Two 17.7 kg batteries lie on this tray inside a mobile robot and slide in from the +y side. Datum: the robot's centre, in mm.

- Each battery is 229 long (y), 208 wide and 138 high, centred at y = -110.5 and 118.5. Behind the inner one comes 7 of pressed foam, centred 40 up. A dead stop reaches 4 m/s².
- Four level bars, 168 x 31.75, carry the tray, centred 219 out on each side. Their M8 screws stand 72 to either side, with heads 14 across and 4.4 high.
- Guide rails have M4 holes at x = ±112.5, y = 0 and ±190. Hold-down straps have M4 holes at x = -146, 26 either side of each battery's centre. Plugs have M3 holes at x = 150 ±9.55, y = -148.5 and 80.5.
- Panels stand 238 out. Corner posts begin 289 out, and cables pass down beside them.
- One needed yearly.

The batteries' 347 N over a 406 mm span give 17.6 N m. Taken by a strip only as wide as a battery, 4.76 mm sheet sees 22 MPa. That thickness also gives the M4 rail screws nearly seven turns of thread, so nothing is needed underneath.

It is laser-cut from 5052-H32, which takes the one bend: a stop 100 mm wide, turned up at the far end with a 7.2 mm inner radius. A dead stop presses on it with 35.4 x 4 = 142 N at 40 mm, or 15 MPa at the bend. Its outer face stays 1 mm inside the panel.

Under the batteries the bars' screw heads lie in 16 mm holes. They are 4.4 mm high, so the batteries slide over them. On the other two sides the same screws clamp the tray. The corners are cut off 259 mm out, which leaves 30 mm to the posts for cables.

The model, in build123d:

```python
"""Battery tray. The origin lies on the floor under the robot's centre, 299.6 below the tray's underside."""

import math
from build123d import *

PITCH = {2: 0.4, 2.5: 0.45, 3: 0.5, 4: 0.7, 5: 0.8, 6: 1, 8: 1.25}  # ISO 261 coarse
CLEARANCE = {2: 2.4, 2.5: 2.9, 3: 3.4, 4: 4.5, 5: 5.5, 6: 6.6, 8: 9}  # ISO 273 medium
BUTTON_HEAD = {3: (5.7, 1.65, 2), 4: (7.6, 2.2, 2.5), 6: (10.5, 3.3, 4), 8: (14, 4.4, 5)}  # ISO 7380: head, height, key
SKIN = 1.9
PLATE = 4.76
THICK = 9.53
PLATE_BEND = 7.2  # inner radius in aluminium plate
UP = Location()
ALONG_Y, AGAINST_Y = Rot(-90, 0, 0), Rot(90, 0, 0)
HEAD = (Align.CENTER, Align.CENTER, Align.MAX)


def grid_of(frame, xs, ys):
    return [frame * Pos(x, y, 0) for x in xs for y in ys]


def both(value):
    return (-value, value)


WHEEL_R = 150
WHEEL_OUT = 272
BLOCK_FRONT = -35
BLOCK_THICK = 36
BLOCK_HALF = 45


def wheel_frame(turn):
    """In the base: z runs out along the axle, y is up."""
    return Rot(0, 0, turn) * Pos(0, -WHEEL_OUT, WHEEL_R) * AGAINST_Y


BLOCK_MIDDLE = BLOCK_FRONT - BLOCK_THICK / 2
SPRING_FITTED = 76
SPRING_SEAT = (168, 31.75, 19.05)
SPRING_POSTS = both(72)
SPRING_TOP = Pos(0, BLOCK_HALF + THICK + SPRING_FITTED, BLOCK_MIDDLE) * ALONG_Y
HALF = 240
CORNER_FLAT = 46
CORNER = HALF * math.sqrt(2) - CORNER_FLAT / 2
TRAY_Z = WHEEL_R + SPRING_TOP.position.Y + SPRING_SEAT[2]
POST = (38.1, 25.4)
POST_FACE = CORNER - SKIN
BATTERY = (229, 138, 208)
BATTERY_Z, TRAY_HALF, TRAY_STOP = TRAY_Z + PLATE, 233, (100, 70, 4)  # the stop is bent up from the tray: width, height, and the notch beside it
FOAM_FITTED = 7
BATTERY_YS = [HALF - FOAM_FITTED - BATTERY[0] * k for k in (1.5, 0.5)]
STOP_FACE = BATTERY_YS[0] - BATTERY[0] / 2 - FOAM_FITTED
KEEPER = (16, 450)
KEEPERS = [Rot(0, 0, turn) * Pos(BATTERY[2] / 2 + 0.5 + KEEPER[0] / 2, 0, BATTERY_Z) for turn in (0, 180)]
KEEPER_SCREWS = grid_of(UP, [0], (-190, 0, 190))
STRAP_X = (-156, -128, -36)
STRAP_SCREWS = grid_of(Pos(0, 0, BATTERY_Z), [STRAP_X[0] + 10], both(26))
PLUG_HOLES = 19.1
PLUG_SEATS, PLUG_SCREWS = [Pos(150, y - 18, BATTERY_Z) for y in BATTERY_YS], grid_of(UP, both(PLUG_HOLES / 2), [-20])


def drilled(places, d, depth):
    """Holes from each place down its z axis."""
    with Locations(*places):
        Cylinder(d / 2, depth, align=HEAD, mode=Mode.SUBTRACT)


def cleared(places, m, grip):
    """Clearance holes through what lies above each tapped face."""
    drilled([p * Pos(0, 0, grip) for p in places], CLEARANCE[m], grip)


def thread_depth(m):
    return round(2 * m + 1.5 * PITCH[m] + 0.2, 1)


def tapped(places, m, through=None, extra=0):
    """Threaded holes: through a wall of that thickness, or blind over a deeper tap drill."""
    drilled(places, m, through or thread_depth(m) + extra)
    if not through:
        drilled(places, round(m - PITCH[m], 2) if m < 8 else 6.8, thread_depth(m) + extra + 2 * PITCH[m])


def mirrored(points):
    """A whole outline from its right half."""
    return [*points, *((-x, y) for x, y in reversed(points))]


def octagon(half_x, half_y, cut):
    """A rectangle whose corners are cut off along |x| + |y| = cut."""
    return mirrored([(cut - half_y, -half_y), (half_x, half_x - cut), (half_x, cut - half_x), (cut - half_y, half_y)])


def folded(plane, outside, thickness, length, radius=None):
    """Bent sheet: the section's right-hand face runs through these corners, with an inner radius of one thickness if none is given."""
    radius = radius or thickness
    line = [Vector(*p) for p in outside]
    ways = [(b - a).normalized() for a, b in zip(line, line[1:])]
    pairs = list(zip([ways[0], *ways], [*ways, ways[-1]]))
    other = [p + Vector(-(a + b).Y, (a + b).X) * (thickness / (1 + a.dot(b))) for p, (a, b) in zip(line, pairs)]
    with BuildSketch() as section:
        with BuildLine():
            Polyline(*line, *reversed(other), close=True)
        make_face()
        for p, q, (a, b) in list(zip(line, other, pairs))[1:-1]:
            outer, inner = (p, q) if a.cross(b).Z > 0 else (q, p)
            fillet(section.vertices().sort_by_distance(inner)[0], radius)
            fillet(section.vertices().sort_by_distance(outer)[0], radius + thickness)
    extrude(plane * section.sketch, length, dir=plane.z_dir)


def lifted(places, z):
    return [Pos(0, 0, z) * p for p in places]


SPRING_POST_TOPS = grid_of(SPRING_TOP, SPRING_POSTS, [0])


def base_plate(half, corner, low, thickness):
    with BuildSketch(Plane.XY.offset(low)) as outline:
        Polygon(*octagon(half, half, corner * math.sqrt(2)), align=None)
    extrude(outline.sketch, thickness, dir=(0, 0, 1))


TRAY_SCREWS, TRAY_HEADS = ([wheel_frame(turn) * p * Pos(0, 0, SPRING_SEAT[2]) for turn in turns for p in SPRING_POST_TOPS] for turns in ((90, 270), (0, 180)))

(width, height, notch), root = TRAY_STOP, STOP_FACE + 16
with BuildPart() as tray:
    base_plate(TRAY_HALF, POST_FACE - POST[1] - 30, TRAY_Z, PLATE)
    with Locations((0, root, TRAY_Z)):
        Box(width + 2 * notch, TRAY_HALF + root, PLATE, align=(Align.CENTER, Align.MAX, Align.MIN), mode=Mode.SUBTRACT)
    folded(Plane.YZ.offset(-width / 2), [(STOP_FACE - PLATE, TRAY_Z + height), (STOP_FACE - PLATE, TRAY_Z), (root, TRAY_Z)], PLATE, width, PLATE_BEND)
    cleared(TRAY_SCREWS, 8, PLATE)
    drilled(lifted(TRAY_HEADS, PLATE), BUTTON_HEAD[8][0] + 2, PLATE)
    tapped([rail * p for rail in KEEPERS for p in KEEPER_SCREWS] + [Pos(0, y, 0) * p for y in BATTERY_YS for p in STRAP_SCREWS], 4, PLATE)
    tapped([seat * p for seat in PLUG_SEATS for p in PLUG_SCREWS], 3, PLATE)

result = tray.part
```
